The rear half of a floating bumper ring round an indoor robot. Sizes in mm from the robot's centre at floor level; this half lies at -y.

- Cover heights 25 to 190, under a light ring of radius 243.3 whose underside is at 198. Touch a wall at least 5 before that ring does.
- Stand on rubber mounts at (±155, -145), tops at 49, M4.
- Join the front half by straps with M3 screws at (±222, -17), near 185. Its ends lie at y = 0.3 up to height 160, and at y = -3.7 above 162.
- Press switch levers at (±160, -148), height 95.
- After 4 of travel, stop on plate edges: radius 224 at height 83, radius 232 at 194.
- On the centre line: charging bars 42 x 8 at heights 94 and 122, each held by two screws 62 apart; a 12 mm sensor at 150, an 8 mm one at 68.
- Must shrug off knocks from luggage. 1,500 a year.

One moulding can carry the outer face and all the small features behind it, so this is injection-moulded ABS with a 3 mm wall. The mould opens along y.

The face is a shallow belly: radius 250 at 135 mm up and 236 at its foot, 22 mm up. It leads the light ring by 6.7 mm and ends 3 mm below it, so it floats freely.

Inside, level lugs 2.5 mm thick sit on the mounts and take the straps. Their holes run up and down, across the mould's opening, so they are drilled in a jig. Two fingers meet the switch levers. Two ribs of inner radius 228 and a lip of 236 each stand 4 mm off their plates, and take a hard push in place of the switches.

Beside the centre line the two ribs end along y, from x = ±34 at the wall and with 1° of draft. Cut along a radius, each tip would reach 2.2 mm past its root and lock on the core.

The charging bars show through two windows with 0.5 mm of room all round, and screw to four bosses. Round holes take the sensors, and there is a further 8 mm hole at 50 mm.

The model, in build123d:

```python
"""The rear half of the bumper ring, on the robot's door side: side is -1 here, and 1 for the front half."""

import math
from build123d import *

WALL = 3
SEAM = 0.3  # half the gap between two covers
DRAFT, RIB_DRAFT = 1, 0.6
RIB_T = 1.6
RING_Z = 198
SKIRT_R, SKIRT_BELLY_Z, SKIRT_FOOT_R = 250, 135, 236
SKIRT_Z = (22, RING_Z - 3)  # it floats clear of the light ring at any stack of tolerances
SKIRT_JOG, SKIRT_JOG_Z = 4, 160
STRAP_AT, TONGUE_T = (222, 17, 183), 2.5
MOUNT_AT = (155, 145)
MOUNT_H = 15
CONTACT_Z, CONTACT_L, CONTACT_W, CONTACT_T, CONTACT_DEEP, CONTACT_PITCH = (122, 94), 42, 8, 1.5, 13, 62
DROP_EYE_Z, RANGE_EYE_Z, EYE_D = 150, 137, 12
DOCK_EYE_Z = 68  # the docking receiver looks through the door side's upper small hole
FLOOR_EYE_Z = 79
FLOOR_EYE = (28, 38)
FLOOR_EYE_GLUE = 0.1  # room for the glue, all round the sensor in its window
VENT_Z, VENT_D = {-1: (50, DOCK_EYE_Z), 1: (50,)}, 8
PLATE_TOP = 34
PLATE_R = 224
PLATE_T = 6
CASTOR_H = 80
CASTOR_PLATE_TOP = CASTOR_H + PLATE_T
DECK_R = 232
BUMPER = (27.8, 15.9, 10.3)
BUMPER_TURN = 45
BUMPER_AT = (-22, 205)
BUMPER_FINGER = (30.5, 13.1)
SWITCH_PLATE = (48, 38, 4)
BUMPER_Z = CASTOR_PLATE_TOP + SWITCH_PLATE[2]
FINGER_H = 7  # a finger covers its lever, and passes 1.6 over the switch's plate
BUMPER_TRAVEL, BUMPER_RIB, BUMPER_LIP_Z = 4, (8, 62), SKIRT_Z[1] - 1.3  # then ribs between these bearings meet the castor plates, and a lip the deck, 2.7 before a wall would reach the light ring
RIB_END = 34  # where the ribs end beside the centre line
SIDES = (1, -1)
UP = (0, 0, 1)
RIGHT = (1, 0, 0)
CLEAR = {3: 3.4, 4: 4.5, 5: 5.5, 6: 6.6}  # clearance holes


def tan(degrees):
    return math.tan(math.radians(degrees))


def rod(d, start, end, taper=0):
    """A round bar from one point to another, which narrows by the taper."""
    way = Vector(end) - Vector(start)
    if taper:
        return Solid.make_cone(d / 2, d / 2 - way.length * tan(taper), way.length, Plane(start, z_dir=way))
    return Solid.make_cylinder(d / 2, way.length, Plane(start, z_dir=way))


def facing(at, way, across=None):
    """A place whose z points along the way."""
    return Plane(at, across, way).location if across else Plane(at, z_dir=way).location


def skirt_radius(z):
    belly = ((SKIRT_BELLY_Z - SKIRT_Z[0]) ** 2 + (SKIRT_R - SKIRT_FOOT_R) ** 2) / (2 * (SKIRT_R - SKIRT_FOOT_R))
    return SKIRT_R - belly + math.sqrt(belly ** 2 - (z - SKIRT_BELLY_Z) ** 2)


def ring_rib(start, sweep, radii, z):
    """A level rib along a round wall, from a bearing on. Its faces are cones, which gives it draft along y."""
    tip, root = RIB_T / 2 - 0.2, RIB_T / 2 + 0.2
    with BuildPart() as rib:
        with BuildSketch(Plane.XZ.rotated((0, 0, start - 90))):
            Polygon((radii[0], z - tip), (radii[1], z - root), (radii[1], z + root), (radii[0], z + tip), align=None)
        revolve(axis=Axis.Z, revolution_arc=sweep)
    return rib.part


def skirt_solid(side, inset=0):
    arc = [(skirt_radius(z) - inset, z) for z in (SKIRT_Z[0] - 8 - inset, SKIRT_BELLY_Z, SKIRT_Z[1] + 8 + inset)]
    with BuildPart() as skirt:
        with BuildSketch(Plane((0, 0, 0), (0, -side, 0), (-side, 0, 0))):
            with BuildLine():
                ThreePointArc(*arc)
                Polyline(arc[2], (0, arc[2][1]), (0, arc[0][1]), arc[0])
            make_face()
        revolve(axis=Axis.Z)
    return skirt.part


def contact_y(z):
    return 1.2 - skirt_radius(z)


def tongue(x, side, y, flat, z, t):
    """A level lug inside a wall: flat round its screw at y, and drafted from there to the wall."""
    reach = 105
    rows = [(-flat - 3, -3 * tan(RIB_DRAFT)), (-flat, 0), (flat, 0), (flat + reach, reach * tan(RIB_DRAFT))]
    with BuildPart() as lug:
        with BuildSketch(Plane.YZ):
            Polygon(*[(side * (y + v), z - w) for v, w in rows], *[(side * (y + v), z + t + w) for v, w in rows[::-1]], align=None)
        extrude(amount=300, both=True)
        with BuildSketch(Plane.XY.offset(z - 5)):
            Polygon(*[(math.copysign(u, x), side * (y + v)) for u, v in ((abs(x), -10), (300, -10), (300, 120), (abs(x) - 130 * tan(DRAFT), 120))], align=None)
        extrude(amount=15, dir=UP, mode=Mode.INTERSECT)
    return lug.part


def on_diagonal(x, y):
    """A place on the castor plate, from one in the frame of its bumper switch."""
    return Vector(BUMPER_AT[0] + x, BUMPER_AT[1] + y).rotate(Axis.Z, -BUMPER_TURN)


def skirt_blank(side):
    """A skirt half as it leaves the mould."""
    seat, finger, rib_z = PLATE_TOP + MOUNT_H, on_diagonal(*BUMPER_FINGER), CASTOR_H + PLATE_T / 2
    with BuildPart() as inside:  # lugs for the rubber mounts and the straps, fingers and ribs for the bumper, and bosses for the contacts
        for s in SIDES:
            add(tongue(s * (MOUNT_AT[0] - 10), side, MOUNT_AT[1], 4, seat, TONGUE_T))
            add(tongue(s * (STRAP_AT[0] - 5), side, STRAP_AT[1], 3, STRAP_AT[2], TONGUE_T))
            with BuildSketch(facing((s * (finger.X + RIB_T / 2), side * finger.Y, BUMPER_Z + BUMPER[2] / 2), (0, side, 0), RIGHT)):
                Rectangle(RIB_T, FINGER_H)
            extrude(amount=45, taper=-RIB_DRAFT)
            add(ring_rib(90 + 90 * side + min(s * a for a in BUMPER_RIB), BUMPER_RIB[1] - BUMPER_RIB[0], (PLATE_R + BUMPER_TRAVEL, skirt_radius(rib_z) - 2), rib_z))
            for z in CONTACT_Z if side < 0 else ():
                add(rod(6.8, (s * CONTACT_PITCH / 2, -SKIRT_R, z), (s * CONTACT_PITCH / 2, contact_y(z) + CONTACT_DEEP - CONTACT_T, z), DRAFT))
        add(ring_rib(90 + 90 * side - BUMPER_RIB[1], 2 * BUMPER_RIB[1], (DECK_R + BUMPER_TRAVEL, skirt_radius(BUMPER_LIP_Z) - 2), BUMPER_LIP_Z))
        with BuildSketch(Plane.XY.offset(rib_z)):  # the ribs' inner ends are cut along y, as radial ones would lock on the core
            wide = RIB_END + 50 * tan(DRAFT)
            Polygon((-RIB_END, side * SKIRT_R), (RIB_END, side * SKIRT_R), (wide, side * (SKIRT_R - 50)), (-wide, side * (SKIRT_R - 50)), align=None)
        extrude(amount=RIB_T, both=True, mode=Mode.SUBTRACT)
        add(skirt_solid(side, 1), mode=Mode.INTERSECT)
    with BuildPart() as skirt:
        with BuildSketch(Plane.YZ):
            lap = side * SEAM
            Polygon((lap, SKIRT_Z[0]), (lap, SKIRT_JOG_Z + lap), (lap - SKIRT_JOG, SKIRT_JOG_Z + 2 + lap), (lap - SKIRT_JOG, SKIRT_Z[1]), (side * 300, SKIRT_Z[1]), (side * 300, SKIRT_Z[0]), align=None)
        extrude(amount=300, both=True)
        add(skirt_solid(side), mode=Mode.INTERSECT)
        add(skirt_solid(side, WALL), mode=Mode.SUBTRACT)
        add(inside.part)
        with BuildSketch(Plane.XZ):
            with Locations(*[(0, z) for z in VENT_Z[side]]):
                Circle(VENT_D / 2)
            with Locations((0, DROP_EYE_Z if side < 0 else RANGE_EYE_Z)):
                Circle(EYE_D / 2)
            if side < 0:
                with Locations(*[(0, z) for z in CONTACT_Z]):
                    RectangleRounded(CONTACT_L + 1, CONTACT_W + 1, 0.8)
            else:
                with Locations((0, FLOOR_EYE_Z)):
                    RectangleRounded(*[size + 2 * FLOOR_EYE_GLUE for size in FLOOR_EYE], 2 + FLOOR_EYE_GLUE)
        extrude(amount=300, dir=(0, side, 0), mode=Mode.SUBTRACT)
        if side < 0:
            add([rod(2.4, (s * CONTACT_PITCH / 2, -200, z), (s * CONTACT_PITCH / 2, contact_y(z) + 2.6, z)) for s in SIDES for z in CONTACT_Z], mode=Mode.SUBTRACT)
    return skirt.part


def skirt_holes(side):
    """The holes that are drilled down through a skirt half's lugs."""
    return [(d, (s * x, side * y, z)) for s in SIDES
            for d, (x, y, z) in ((CLEAR[4], (*MOUNT_AT, PLATE_TOP + MOUNT_H + TONGUE_T)), (CLEAR[3], (*STRAP_AT[:2], STRAP_AT[2] + TONGUE_T)))]


side = -1

with BuildPart() as skirt:
    add(skirt_blank(side))
    add([rod(d, at, Vector(at) - Vector(0, 0, WALL + 1)) for d, at in skirt_holes(side)], mode=Mode.SUBTRACT)

result = skirt.part
```
